- The foot stands on the ground under a hand-wound stabilizer jack and steadies a lifting machine sideways.
- It sits on the lower end of an M20 threaded rod, locked for good, and turns with it.
- Above it, the rod runs through a fixed nut 32 mm across. The foot's top must meet that nut squarely as the upper stop.
- The nut's underside is 141 mm above level ground. When wound up, the foot should leave as much of that free as it can.
- Load: 3 kN from a swung pane; allow 5 kN for slopes and knocks.
- Concrete, gravel and standing water.
- Two per machine, 400 a year.

Everything about this foot is round, so it is turned from C45 bar and zinc plated. The base is 70 mm across and stands on 68 mm inside its chamfer, which puts 5,000 / 3,630 = 1.4 MPa on the ground. That suits concrete, but not gravel, which carries some 0.2 to 0.6 MPa: the bare foot would sink in. Gravel and soft ground need a board, and soft clay carries only some 0.075 MPa; one of 30 mm plywood, 300 mm square, brings the pressure down to 5,000 / 90,000 = 0.06 MPa. The machine's designer is asked to supply two such boards, of waterproof plywood, with each machine, and a place to carry them. The foot stands on one as it is, and still has 101 - 30 = 71 mm to wind.

A 10 mm rim takes the edge knocks, and a cone narrows to a 36 mm neck. The neck is a little wider than the 32 mm nut, so the two faces meet fully at the upper stop. Total height is 40 mm, leaving 101 mm under the foot when it is wound up.

The M20 thread is blind, to keep water and grit off the rod's end. The rod goes in 23 mm, so the hole is 30 mm deep at full width, with 24 mm of full thread cut by a bottoming tap. The point of the 17.5 mm tapping drill goes 5.3 mm deeper, and 4.7 mm is left under it. A hole 36 mm deep would leave only 4 mm for the point, which would break through by 1.3 mm. The 8 mm wall round the thread is ample for 5 kN.

The part in build123d (millimetres):

```python
"""Jack foot."""

from math import asin, atan2, cos, degrees, dist, radians, sin
from build123d import *

JACK_D = 20
JACK_END_H = 40
DOWN = (0, 0, -1)


def polar(r, angle, centre=(0, 0)):
    return centre[0] + r * cos(radians(angle)), centre[1] + r * sin(radians(angle))


def bearing(a, b):
    return degrees(atan2(b[1] - a[1], b[0] - a[0]))


def outline(*posts):
    """A face drawn tight, anticlockwise, round corners (x, y) and circles (x, y, r); a negative r is a hollow."""
    posts = [(*p, 0)[:3] for p in posts]
    runs = []
    for a, b in zip(posts, posts[1:] + posts[:1]):
        heading = bearing(a, b) + degrees(asin(max(-1, min(1, round((a[2] - b[2]) / dist(a[:2], b[:2]), 12)))))
        runs.append((polar(a[2], heading - 90, a), polar(b[2], heading - 90, b), heading))
    edges = []
    for post, before, (start, end, heading) in zip(posts, runs[-1:] + runs, runs):
        if post[2]:
            sweep = (heading - before[2]) % 360 if post[2] > 0 else -((before[2] - heading) % 360)
            edges.append(Edge.make_three_point_arc(before[1], polar(post[2], before[2] + sweep / 2 - 90, post), start))
        if dist(start, end) > 1e-4:
            edges.append(Edge.make_line(start, end))
    return Face(Wire(edges))


def drill(d, way, depth, *spots, sink=0):
    """Holes in the part at hand, from each spot along way; sink is the screw size of a countersink."""
    for spot in spots:
        add(Solid.make_cylinder(d / 2, depth, Plane(spot, z_dir=way)), mode=Mode.SUBTRACT)
        if sink:
            add(Solid.make_cone(1.13 * sink, d / 2, 1.13 * sink - d / 2, Plane(spot, z_dir=way)), mode=Mode.SUBTRACT)


def turn(*profile, mode=Mode.ADD):
    """Revolves a profile of (radius, z) about Z."""
    revolve(Plane.XZ * outline(*profile), Axis.Z, mode=mode)


with BuildPart() as p:
    turn((0, 0), (34, 0), (35, 1), (35, 10), (18, 22), (18, JACK_END_H - 1), (17, JACK_END_H), (0, JACK_END_H))
    drill(JACK_D, DOWN, 30, (0, 0, JACK_END_H))  # 24 of full thread; the drill's point, not drawn, goes 5.3 deeper

result = p.part
```
